A take-out robot's beam stands on a welded root with a long sloping gusset. This part closes the gusset from below, so that it resists twist as a box. We need 300 a year.

Datum: middle of the foot's underside, x along the beam, z up.
- Two steel side plates, 4.76 mm thick, have their inner faces 174.5 mm apart.
- Their lower edges run straight from x = -900, z = 345 to x = -165, z = 108. Their front edges rise upright at x = -900.
- It meets a pad above at z = 410.5 and the foot's top at z = 18, and must join all four neighbours, which are weldable steel.
- A row of M12 bolts through the foot at x = -142 must be tightened from outside the box.
- Twist: 500 N m. Indoors.

The part has to join four weldable steel neighbours along a bent line, so I cut it from 4.76 mm S235 plate and bend it twice. One piece saves two weld seams across the gusset, compared with three flat strips.

The box is smallest at the nose, about 179 x 65 mm. There 500 N m gives a shear flow of 21 N/mm, or about 4.5 MPa in this plate. Strength is no issue, and matching the side plates' thickness keeps the welds even.

The sheet is 174.5 mm wide and fits between the sides. Its nose stands 7 mm behind their front edges and its slope 7 mm above their lower edges, which leaves a corner for a fillet weld. The heel comes down at x = -115, so the bolts at -142 stay outside with 27 mm from their centres to the plate. Both bends turn 72 degrees with an inside radius of one thickness.

CAD program (build123d, mm):

```python
"""Root floor. Closes the gusset from below, set in from the sides' edges for the welds."""

import math
from build123d import *

PLATE_5 = 4.76
PLATE_10 = 9.53
BEAM_Z0 = 420
ROOT_L, ROOT_W, FOOT_T, ROOT_RECESS = 330, 184, 18, 50
GUSSET_X, GUSSET_Z0, GUSSET_Z1, WELD_LAND = -900, 108, 345, 7
NOSE_PAD_Z = BEAM_Z0 - PLATE_10
UP = (0, 0, 1)
RIGHT = (1, 0, 0)
BACK = (0, 1, 0)


def both(size, about=0):
    return (about - size, about + size)


def outline(corners):
    """A face through corners (u, v) or (u, v, radius)."""
    ends, arcs = [], []
    for before, corner, after in zip(corners[-1:] + corners[:-1], corners, corners[1:] + corners[:1]):
        p = Vector(*corner[:2])
        if len(corner) < 3 or corner[2] <= 0:
            ends.append((p, p))
            continue
        a, b = (Vector(*before[:2]) - p).normalized(), (Vector(*after[:2]) - p).normalized()
        half = math.radians(a.get_angle(b)) / 2
        reach = corner[2] / math.tan(half)
        ends.append((p + a * reach, p + b * reach))
        arcs.append(Edge.make_three_point_arc(ends[-1][0], p + (a + b).normalized() * corner[2] * (1 / math.sin(half) - 1), ends[-1][1]))
    lines = [Edge.make_line(a[1], b[0]) for a, b in zip(ends, ends[1:] + ends[:1]) if (a[1] - b[0]).length > 1e-6]
    return Face(Wire(lines + arcs))


def shifted(corners, by, closed=True):
    """The corners of a path moved to its left; their radii follow."""
    points, moved = [Vector(*c[:2]) for c in corners], []
    for i, p in enumerate(points):
        a = (p - points[i - 1]).normalized() if closed or i else (points[1] - p).normalized()
        b = (points[(i + 1) % len(points)] - p).normalized() if closed or i < len(points) - 1 else a
        q = p + Vector(-a.Y - b.Y, a.X + b.X) * (by / (1 + a.dot(b)))
        moved.append((q.X, q.Y, corners[i][2] - math.copysign(1, a.cross(b).Z) * by) if len(corners[i]) > 2 else (q.X, q.Y))
    return moved


def folded(path, t):
    """The section of a sheet that lies to the left of the path, bent at its corners with an inside radius of t."""
    points = [Vector(*p) for p in path]
    bends = [(*p, 2 * t if (b - a).cross(c - b).Z > 0 else t) for p, a, b, c in zip(path[1:], points, points[1:], points[2:])]
    skin = [path[0], *bends, path[-1]]
    return skin + shifted(skin, t, closed=False)[::-1]


def prism(axis, corners, span, mode=Mode.ADD):
    """Extrudes an outline along an axis; its corners give the other two coordinates in the order x, y, z."""
    plane, way = {"x": (Plane.YZ, RIGHT), "y": (Plane.XZ, BACK), "z": (Plane.XY, UP)}[axis]
    sketch = outline(corners) if isinstance(corners, list) else corners
    extrude(Pos(Vector(way) * span[0]) * plane.location * sketch, span[1] - span[0], dir=way, mode=mode)


slope = (GUSSET_Z1 - GUSSET_Z0) / (GUSSET_X + ROOT_L / 2)
nose, heel = GUSSET_X + WELD_LAND, ROOT_RECESS - ROOT_L / 2
with BuildPart() as floor:
    knees = [(x, GUSSET_Z1 + WELD_LAND + slope * (x - GUSSET_X)) for x in (nose, heel)]
    prism("y", folded([(nose, NOSE_PAD_Z), *knees, (heel, FOOT_T)], PLATE_5), both(ROOT_W / 2 - PLATE_5))

result = floor.part
```
